At its undriven end, the brush roller of a robot vacuum runs on a steel pin in a ball bearing. This part joins that pin to the roller's core.

Take z outward from the core's end face, on the roller's axis.

- Core: ABS, 22 mm across, with a 9 mm square bore. Its T slots, 7 to 9 mm from the axis, hold blades that must stay in.
- Pin: 3 × 12 mm, one end knurled. It has to end at z 8.
- Bearing: bore 3 mm, from z 4 to z 7; only its inner ring turns.
- A fixed felt washer with a 5.3 mm bore lies from z 2.2 to z 3.2 and keeps hair out.
- Load: up to about 3 N across the axis at 1,000 rpm.
- Needed: 100,000 a year, joined to the core for good.

With only 3 N to carry, this cap is about holding the pin straight. It is moulded in ABS and glued into the core.

A disc 22 mm across and 2 mm thick covers the T slots' ends and leaves 0.2 mm to the felt. A plug 8.95 mm square and 9 mm long centres it in the bore.

A neck 5.1 mm across passes through the felt's 5.3 mm hole and ends at z 3.8, just short of the bearing. It leaves hair only a narrow ring to creep through, and it lengthens the pin's seat.

That seat is 2.99 mm wide and 7.8 mm deep, so well over half of the pin is held and the knurl grips. The seat's floor sets the pin's end at z 8.

The seat also takes the pin's plain shank, so it can't be much tighter. At 2.95 mm the shank would stretch the ABS by 0.05 / 2.95 = 1.7% for good, where about 1% is already too much, and the neck's wall of 1.1 mm could split. At 2.99 mm the shank stretches it by only 0.01 / 2.99 = 0.3%, and the knurl does the holding.

From its far end the plug is cored 5 mm wide, which avoids a thick lump that would sink.

CAD program (FreeCAD, mm):

```python
"""Roller idle cap. Here z runs from the core's end face into the core, opposite to the brief's z."""

import math
import FreeCAD as App
import Part
from FreeCAD import Vector

WALL = 2
DRAFT = 0.5
CORE_R = 11
CORE_BORE = 9


def tan(degrees):
    return math.tan(math.radians(degrees))


def centred(w, r, z):
    """A square outline with rounded corners at height z."""
    a = w / 2
    c = a - r
    up = Vector(0, 0, 1)
    return Part.Wire([
        Part.makeLine(Vector(a, -c, z), Vector(a, c, z)),
        Part.makeCircle(r, Vector(c, c, z), up, 0, 90),
        Part.makeLine(Vector(c, a, z), Vector(-c, a, z)),
        Part.makeCircle(r, Vector(-c, c, z), up, 90, 180),
        Part.makeLine(Vector(-a, c, z), Vector(-a, -c, z)),
        Part.makeCircle(r, Vector(-c, -c, z), up, 180, 270),
        Part.makeLine(Vector(-c, -a, z), Vector(c, -a, z)),
        Part.makeCircle(r, Vector(c, -c, z), up, 270, 360),
    ])


def prism(w, r, z0, z1, draft=DRAFT):
    """The outline at z0, extruded to z1 and narrowing by the draft."""
    inset = abs(z1 - z0) * tan(draft)
    return Part.makeLoft([centred(w, r, z0), centred(w - 2 * inset, r - inset, z1)], True, True)


def rod(z0, z1, d):
    return Part.makeCylinder(d / 2, z1 - z0, Vector(0, 0, z0))


def post(z0, z1, d, draft=DRAFT):
    """A drafted boss or core from its root z0 to its tip z1, where it is d across."""
    h = abs(z1 - z0)
    return Part.makeCone(d / 2 + h * tan(draft), d / 2, h, Vector(0, 0, z0), Vector(0, 0, z1 - z0))


def pilot(z0, z1, d, lead=0.3):
    """A hole from its mouth z0, with a lead-in."""
    mouth = Part.makeCone(d / 2 + lead, d / 2, lead, Vector(0, 0, z0))
    return rod(z0, z1, d).fuse(mouth)


def roller_cap():
    return rod(-WALL, 0, 2 * CORE_R).fuse(prism(CORE_BORE - 0.05, 0.5, 0, 9))


cap = roller_cap().fuse(rod(-3.8, -WALL, 5.1)).removeSplitter()
# the knurl holds the pin, and its plain shank hardly stretches the ABS
cap = cap.cut(pilot(-3.8, 4, 2.99, 0.2)).cut(post(9, 5.5, 5))

result = cap.removeSplitter()
Part.show(result)
```
